The lower of two stacked knobs on a microscope's stage moves the slide sideways, and this part carries its turn up to a small pinion. Heights are from the stage's top: a brass sleeve with a 5 mm reamed bore guides it from -59 to 1.2; the pinion, 3.8 mm high with a 4 mm bore chamfered to 4.5 mm at both ends, has its lower face drawn at 1.3; and the knob has a 4.55 mm seat from -59.7 down to -69.5, where an M2 screw holds it through a 2.2 mm web. A spring washer with a 5.3 mm bore fills the gap between sleeve and knob, and fingers can force the drive with 0.3 N m.

Starting from 5 mm bright stainless bar leaves little to remove: the long journal is ground to 4.96 mm, which gives 0.04 mm of play in the sleeve. Stainless steel also stands damp fingers and cleaning without a coating.

Both ends are turned down and knurled for press fits. The upper end is 4.01 mm, and its shoulder sets the pinion's place on the shaft. This is the weakest section: 0.3 N m twists it with 16 x 300 / (π x 4³) = 24 MPa.

The shoulder's chamfer is only 0.05 mm, so that its flat reaches 4.86 mm and bears on the pinion. The 0.25 mm chamfer of the shaft's ends would leave a flat only 4.46 mm across, inside the 4.5 mm mouth of the pinion's bore, and the shoulder would miss the pinion's face.

The lower end is 4.6 mm, thinner than the journal, so the shaft passes down through the sleeve with its pinion already on. A short cone leads from one diameter to the other. An M2 hole in the end takes the screw that draws the knob up until its seat meets the shaft's end, which sets the washer's height. The washer pushes the knob down and so pulls the pinion onto the sleeve: the 0.1 mm drawn between them closes, and the washer stands 0.8 mm high.

CAD program (CadQuery, mm):

```python
"""X shaft."""

import math
import cadquery as cq

WAVE = 0.7
KNOBS_LOW = -56
BAR_Z = 5.2
PITCH = {1.6: 0.35, 2: 0.4, 2.5: 0.45, 3: 0.5, 4: 0.7}
EDGE = 0.25
SHOULDER_EDGE = 0.05  # at most, so that the flat reaches past the mouth of the pinion's bore


def tan(angle):
    return math.tan(math.radians(angle))


def spin(profile):
    """Revolves a profile of (radius, z) points about the Z axis."""
    return cq.Workplane("XZ").polyline(profile).close().revolve(360, (0, 0), (0, 1))


def tapped(z, size, length):
    """A hole upward from z for a screw that goes in by length."""
    pitch = PITCH[size]
    thread, r = size / 2, (size - pitch) / 2
    tap_depth = length + 2 * pitch
    depth = length + 4 * pitch + 0.1
    return spin([
        (0, z - 0.5),
        (thread, z - 0.5),
        (thread, z + tap_depth),
        (r, z + tap_depth),
        (r, z + depth),
        (0, z + depth + r / tan(118 / 2)),
    ])


HOLDER_TOP = 1.4
GEAR_START, GEAR_END = HOLDER_TOP - 0.1, BAR_Z - 0.1
CLIP_Z = KNOBS_LOW - WAVE
KNOB_SLEEVE_END = CLIP_Z - 2.3
X_KNOB_TOP, X_SHAFT_END = KNOB_SLEEVE_END - WAVE, KNOBS_LOW - 13.5

KNOB_R, SHAFT_R, GEAR_R = 4.6 / 2, 4.96 / 2, 4.01 / 2

shaft = spin([
    (0, X_SHAFT_END),
    (KNOB_R - EDGE, X_SHAFT_END),
    (KNOB_R, X_SHAFT_END + EDGE),
    (KNOB_R, X_KNOB_TOP),
    (SHAFT_R, X_KNOB_TOP + 0.5),
    (SHAFT_R, GEAR_START - SHOULDER_EDGE),
    (SHAFT_R - SHOULDER_EDGE, GEAR_START),
    (GEAR_R, GEAR_START),
    (GEAR_R, GEAR_END - EDGE),
    (GEAR_R - EDGE, GEAR_END),
    (0, GEAR_END),
])

result = shaft.cut(tapped(X_SHAFT_END, 2, 4))
```
